To soften impacts, a gripper's last gear wheel turns free on its shaft and drives it through springs and this hub, 500 a year, with up to 1.1 N·m in a strike. With z up from the wheel's upper face, the 5.99 mm shaft has a flat 2.5 from its axis and a shoulder at z 0.2, and a ball bearing's inner ring, 8.2 across, clamps down at z 4.6; the room is 30.6 across up to z 3.8, with an 11.4 hole above. Three springs, 5 across and 13.6 long, lie tangentially at 8 mm radius at 60, 180 and 300 degrees, half sunk in the wheel, and 2.9 mm arc slots in the wheel at 12.4 radius, centred at 0, 120 and 240 degrees, are there to limit the twist.

Torque enters through the springs and leaves through one small flat, and the flat decides the material. Its edge sees roughly 3 x 1,100 / (1.66² x 3.8) = 315 MPa in a strike. Aluminium 6061 would yield, so the hub is pre-hardened 42CrMo4, turned, milled and broached, then blackened.

The disc is 29.8 across and 3.3 thick, which fills the room with 0.3 to spare above. An 8 mm collar rises 1.1 further to meet the bearing's inner ring, so hub and ring are clamped together against the shaft's shoulder.

Three pockets, as long as the fitted springs and 2.5 deep, take the upper halves of the springs. They are 7.2 wide, which leaves room when hub and wheel twist apart. Three holes of 2.48 hold pressed 2.5 mm pins that reach into the wheel's slots and stop the twist before the springs are crushed.

The part in build123d (millimetres):

```python
"""Cushion hub. z = 0 is its underside, which lies at z 0.2 in the brief."""

import math
from build123d import *

PRESS = 0.02


def polar(radius, angle, start=(0, 0)):
    return (start[0] + radius * math.cos(math.radians(angle)), start[1] + radius * math.sin(math.radians(angle)))


SLIP = 0.02
HUB_BORE = 6
FLAT_Y = 2.5
HUB_D = 29.8
HUB_T = 3.3
HUB_BOSS = 1.1
COLLAR_D = 8
SPRING_L = 13.6
SPRING_R = 8
SPRING_WAYS = (60, 180, 300)
POCKET_W = 7.2
POCKET_R = 1.1
HUB_POCKET = 2.5
CUSHION_PIN = 2.5
CUSHION_PIN_R = 12.4
CUSHION_WAYS = (0, 120, 240)
CUSHION_PINS = [polar(CUSHION_PIN_R, a) for a in CUSHION_WAYS]
UP, DOWN = (Align.CENTER, Align.CENTER, Align.MIN), (Align.CENTER, Align.CENTER, Align.MAX)


def faces_at(points, z, below=False):
    """Locations on a face that looks up, or on one that looks down."""
    return Locations(*[Pos(x, y, z) * Rot(180 * below, 0, 0) for x, y in points])


def bore(d, depth, lead_in=0.0):
    Cylinder(d / 2, depth, align=DOWN, mode=Mode.SUBTRACT)
    if lead_in:
        Cone(d / 2, d / 2 + lead_in, lead_in, align=DOWN, mode=Mode.SUBTRACT)


def flatted(d, flat):
    """A round with a flat on +y."""
    with BuildSketch() as section:
        Circle(d / 2)
        with Locations((0, flat)):
            Rectangle(d, d, align=(Align.CENTER, Align.MIN), mode=Mode.SUBTRACT)
    return section.sketch


def spring_pockets():
    with BuildSketch() as pockets:
        with PolarLocations(SPRING_R, len(SPRING_WAYS), SPRING_WAYS[0]):
            RectangleRounded(POCKET_W, SPRING_L, POCKET_R)
    return pockets.sketch


with BuildPart() as hub:
    Cylinder(HUB_D / 2, HUB_T, align=UP)
    Cylinder(COLLAR_D / 2, HUB_T + HUB_BOSS, align=UP)
    extrude(flatted(HUB_BORE + SLIP, FLAT_Y + SLIP), HUB_T + HUB_BOSS, mode=Mode.SUBTRACT)
    Cone(HUB_BORE / 2 + 0.1, 0, HUB_BORE / 2 + 0.1, align=UP, mode=Mode.SUBTRACT)
    extrude(spring_pockets(), HUB_POCKET, mode=Mode.SUBTRACT)
    with faces_at(CUSHION_PINS, 0, below=True):
        bore(CUSHION_PIN - PRESS, HUB_T, 0.2)

result = hub.part
```
